Pumps, a water tank and hot pipework stand in the rear room of an electrolyser test station. This tray lies on the steel deck beneath them, catches what leaks and leads it to a drain.

- Room: 1430 mm from left to right and 840 from front to rear between frame members, and 40 high under two beams.
- Separate end plates, 1.5 mm thick, close it at left and right within that length.
- Drain: a spout of 22 mm bore and 25 outside goes down through the deck, 90 mm from the left limit and 420 from the front one.
- A leak probe's tip stands 3 mm above the deck, 1260 mm from the left limit. It must hang free over the tray's floor and report shallow water.
- With the drain blocked, it holds the tank's 36 L.
- Pure water at up to 95 °C.
- It is laid in before the frame goes on, and can't be lifted out later.
- 40 a year.

The tray stays wet after a leak and can't be taken out for repainting, so it is 304 sheet, laser-cut, folded and passivated.

It is a channel, 836 mm wide and 1423 long, with its two folds running from left to right. The end plates close it with one continuous weld each. A pan folded on four sides would need only four short corner seams instead of these two welds of 0.9 m, but each corner would have a relief notch in the floor to fill.

- **Height:** 39 mm leaves 1 mm under the beams. The inside holds 833 x 1423 x 37.5 mm = 44 L, and the tank's 36 L would stand 30 mm deep.
- **Sheet:** 1.5 mm is enough, because the deck carries the floor everywhere. It also leaves 3 - 1.5 = 1.5 mm under the probe's tip.
- **Outside size:** with its end plates the tray is 1426 mm long, so it has 2 mm of play on every side when the frame comes down round it.
- **Drain:** a plain 22 mm hole matches the spout's bore, so no rim holds water back.

The part in FreeCAD (millimetres):

```python
"""Floor tray. A channel along y, which its two welded ends make watertight.

The origin is in the middle of its underside; x points to the rear, y to the left and z up.
The places in capitals are measured from the station's left end, front and floor.
"""

import FreeCAD as App
import Part
from FreeCAD import Vector

DEPTH = 1300
BASE_Z = 150
BAY_X = 1550  # face of the bay wall
SHEET = 1.5
FOLD_RADIUS = 3  # inside the folds
SKIN = 20  # from the outer faces to the frame
TUBE = 40
FRAME_IN = SKIN + TUBE
PARTITION_POST = 60
BENCH_X = BAY_X - SKIN
BAY_POST_X = BENCH_X - TUBE  # its left face
ROOM_WIDTH, ROOM_X = BAY_POST_X - FRAME_IN, (BAY_POST_X + FRAME_IN) / 2
PARTITION_Y = 370  # middle of the partition's posts
FLOOR_TRAY = (DEPTH - FRAME_IN - PARTITION_Y - PARTITION_POST / 2 - 4, ROOM_WIDTH - 4, TUBE - 1)
FLOOR_TRAY_AT = Vector(ROOM_X, (PARTITION_Y + PARTITION_POST / 2 + DEPTH - FRAME_IN) / 2, BASE_Z)
FLOOR_DRAIN = Vector(150, FLOOR_TRAY_AT.y, 0)
TRAY_SPOUT = (25, 22, 60)


def channel(width, leg, t, y):
    """Section of a channel with its back on the x axis, its corners still sharp."""
    outer, inner = width / 2, width / 2 - t
    points = [(-outer, leg), (-outer, 0), (outer, 0), (outer, leg),
              (inner, leg), (inner, t), (-inner, t), (-inner, leg)]
    return Part.Face(Part.makePolygon([Vector(x, y, z) for x, z in points + points[:1]]))


def round_folds(shape, z, radius):
    """Rounds the edges along y at this height."""
    edges = [e for e in shape.Edges
             if abs(e.CenterOfMass.y) < 1e-4 and abs(e.CenterOfMass.z - z) < 1e-4]
    return shape.makeFillet(radius, edges)


width, length, depth = FLOOR_TRAY
half = length / 2 - SHEET
tray = channel(width, depth, SHEET, -half).extrude(Vector(0, 2 * half, 0))
tray = round_folds(tray, 0, FOLD_RADIUS + SHEET)
tray = round_folds(tray, SHEET, FOLD_RADIUS)
tray = tray.cut(Part.makeCylinder(TRAY_SPOUT[1] / 2, SHEET, Vector(0, FLOOR_TRAY_AT.x - FLOOR_DRAIN.x, 0)))

result = tray
Part.show(result)
```
